We need a removable cover for the electronics of a small multirotor, ten a year. It lies on a flat deck whose opening is 204 mm wide and runs from y = -80 to 140 mm, measured from the centre of thrust with y forward. Seven M3 threads wait in the deck at (0, 151), (±67, 89), (±104, 12) and (±85, -90).

13 x 3 mm post tips stand 3 to 5 mm above the deck: (0, -103.5) and (±48, 149.5) along y, (±70, 125) along x, (±97, -58) at 30° to x, running forward toward the centre line, and (±113, 21) at 45° to x, running rearward toward it. Rotor axes are at (0, -250) and (±216.5, 125), and the cover must stay outside 140 mm from each. At (-86, -10) a 9 mm round mast foot passes through, with a cable beside it whose plug is 4.2 x 8.8 mm. A knock on the mast brings 500 N mm into the cover. Dry use.

The cover is flat and light, and its outline is all curves and slots, so I laser-cut it from 3 mm plywood and seal it.

Its edge follows the rotors at 147 mm radius, which leaves 7 mm spare to the limit. Slots 3.5 mm wide fit over the post tips. They locate the cover before any screw goes in, so the seven screw holes can be an easy 3.6 mm.

The mast hole is 9.3 mm, close round the foot. A 5 mm wide notch runs from it to 14.3 mm from the mast's centre, so the cable's plug passes through without being taken off. That notch weakens the sheet just where the knock arrives, and 3 mm of plywood shouldn't take the 500 N mm at the hole's edge alone. The mast needs a spreading plate under it.

The part in FreeCAD (millimetres):

```python
"""Lid."""

import math
import FreeCAD as App
import Part
from FreeCAD import Vector

PLY = 3  # birch plywood; set to the measured sheet before cutting
ARM = 250
STATIONS = {"front left": (150, 315), "front right": (30, 225), "tail": (270, 90)}  # bearing of the rotor axis, heading from it to its inward post
RING_OUT, RING_IN = 155, 140
NOSE = 156
KINK_ANGLE = 247
LID_CLEAR = 147  # from the rotor axes
LID_EDGE = [(62, -117), (90, -102, 12), (99, -60), (129, -12, 14), (122, 14), (90, 60), (70, 112), (55, 142), (45, 157, 5), (0, 161, 150)]
LID_SCREWS = [(0, 151), *((way * x, y) for x, y in ((67, 89), (104, 12), (85, -90)) for way in (-1, 1))]
POST_W = 13
BODY_LEG_HEADING = 70
SIDE_LEG, SIDE_LEG_HEADING, NOSE_POST_X = (103, -61), 150, 48
M3_WIDE = 3.6
MAST = (-86, -10)
MAST_FOOT_D = 9
MAST_NOTCH = 5
PUCK_PLUG = (4.2, 8.8, 10)


def polar(radius, angle, centre=(0, 0)):
    return centre[0] + radius * math.cos(math.radians(angle)), centre[1] + radius * math.sin(math.radians(angle))


def place(x, y, heading=0):
    return App.Placement(Vector(x, y, 0), App.Rotation(Vector(0, 0, 1), heading))


CENTRES = [polar(ARM, bearing) for bearing, _ in STATIONS.values()]
KINK = polar(RING_OUT, KINK_ANGLE, CENTRES[1])
CAGES = [place(*centre, heading) for centre, (_, heading) in zip(CENTRES, STATIONS.values())]
SPOKE_LINES = [cage * place(0, 0, 90 * k) for cage in CAGES for k in range(4)]
SPOKE_POSTS = [line * place(RING_IN, 0) for line in SPOKE_LINES]
LEGS = [line * place(0, 0, 45) * place(RING_IN, 0) for line in SPOKE_LINES]
LEGS += [place(way * KINK[0], KINK[1], -90 + way * (90 - BODY_LEG_HEADING)) * place(RING_IN - RING_OUT, 0) for way in (-1, 1)]
SIDE_LEGS = [place(way * SIDE_LEG[0], SIDE_LEG[1], 90 + way * (SIDE_LEG_HEADING - 90)) for way in (-1, 1)]
BODY_POSTS = [place(way * NOSE_POST_X, NOSE, -90) for way in (-1, 1)]
UPRIGHTS = LEGS + SPOKE_POSTS + SIDE_LEGS + BODY_POSTS


def outline(points, z=0):
    """A closed outline through (x, y) or (x, y, corner radius)."""
    spots = [Vector(p[0], p[1], z) for p in points]
    corners = []
    for i, p in enumerate(points):
        spot = spots[i]
        if len(p) == 2:
            corners.append([spot])
            continue
        radius = p[2]
        back = (spots[i - 1] - spot).normalize()
        ahead = (spots[(i + 1) % len(spots)] - spot).normalize()
        half = back.getAngle(ahead) / 2
        reach = radius / math.tan(half)
        inward = (back + ahead).normalize()
        corners.append([spot + back * reach, spot + inward * (radius / math.sin(half) - radius), spot + ahead * reach])
    edges = []
    for corner, following in zip(corners, corners[1:] + corners[:1]):
        if len(corner) == 3:
            edges.append(Part.Arc(*corner).toShape())
        edges.append(Part.LineSegment(corner[-1], following[0]).toShape())
    return Part.Face(Part.Wire(edges))


def both_sides(points):
    """The right half of an outline, completed by its mirror image in the y axis."""
    return [*points, *((-p[0], *p[1:]) for p in reversed(points) if p[0])]


def hole(radius, x, y):
    return Part.makeCylinder(radius, PLY + 2, Vector(x, y, -1))


shield = outline(both_sides(LID_EDGE)).extrude(Vector(0, 0, PLY))

cuts = [hole(LID_CLEAR, *centre) for centre in CENTRES]

slot = Part.makeBox(POST_W + 6, PLY + 0.5, PLY + 2, Vector(0.3 - 6, -(PLY + 0.5) / 2, -1))
cuts += [slot.transformed(post.toMatrix()) for post in UPRIGHTS]  # the tips of the posts locate it

cuts += [hole(M3_WIDE / 2, *screw) for screw in LID_SCREWS]

cuts.append(hole(MAST_FOOT_D / 2 + 0.15, *MAST))
notch_end = MAST[0] + MAST_FOOT_D / 2 + PUCK_PLUG[1] + 1
low, high = MAST[1] - MAST_NOTCH / 2, MAST[1] + MAST_NOTCH / 2
notch = outline([(MAST[0], low), (notch_end, low, 1), (notch_end, high, 1), (MAST[0], high)], -1)
cuts.append(notch.extrude(Vector(0, 0, PLY + 2)))  # the plug of the cable beside the mast passes through it

result = shield.cut(cuts).removeSplitter()
Part.show(result)
```
